- Carries a small roller at the end of a robot's knee crank.
- Roller: 4.5 mm bore, 4.7 mm long, 8 mm outside. It must spin freely with a little end play.
- Crank: steel, its tip 10 mm wide and 3 mm thick, with an M3 thread on the roller's axis. A shallow recess may be cut round the thread.
- The M3 screw's 5.7 mm head closes the outer end.
- Fitting happens last, from outside, through a slot 8.1 mm wide.
- Side force on the roller: up to 537 N, reversing. It must not depend on friction under the screw.
- Grease at assembly, indoor use.
- 80 pieces a year.

Side force should go into the crank by shape, so the pin has a foot that is let into it. The foot is 7.5 mm across and 0.6 mm high. It sits 0.5 mm deep in the crank's recess and still passes the 8.1 mm slot. The recess leaves more than 1 mm of metal at the edge of the 10 mm tip.

The journal is 4.45 mm across, 0.05 mm under the roller's bore, and 4.9 mm long, which gives 0.2 mm of end play. At 537 N the pressure on it is 537 / (4.45 × 4.7) = 26 MPa, low enough for a greased plain bore.

A 3.1 mm hole passes the M3 screw and leaves a wall of 0.68 mm. That ring has only 8 mm², so each kilonewton of screw force puts 125 MPa on it. I therefore turn the pin from quenched and tempered 42CrMo4 and nickel plate it. The journal's outer edge has a 0.1 mm chamfer, so the end face stays wide for the screw head.

The model, in CadQuery:

```python
"""Crank pin."""

import cadquery as cq

SNUG_M3 = 3.1
FINE_LEAD_IN = 0.1
ROLLER_BORE = 4.5
ROLLER_PLAY = 0.2
ROLLER_L = 4.7
PIN_D = ROLLER_BORE - 0.05
PIN_FOOT_D = 7.5
PIN_FOOT = 0.6
collar_d = PIN_FOOT_D
collar = PIN_FOOT
journal_d = PIN_D
journal = ROLLER_L + ROLLER_PLAY
bore = SNUG_M3
lead_in = FINE_LEAD_IN

sleeve = (
    cq.Workplane("XY")
    .circle(collar_d / 2)
    .extrude(collar)
    .faces(">Z")
    .workplane()
    .circle(journal_d / 2)
    .extrude(journal)
    .faces(">Z")
    .edges()
    .chamfer(lead_in)
    .faces(">Z")
    .workplane()
    .hole(bore)
)

result = sleeve
```
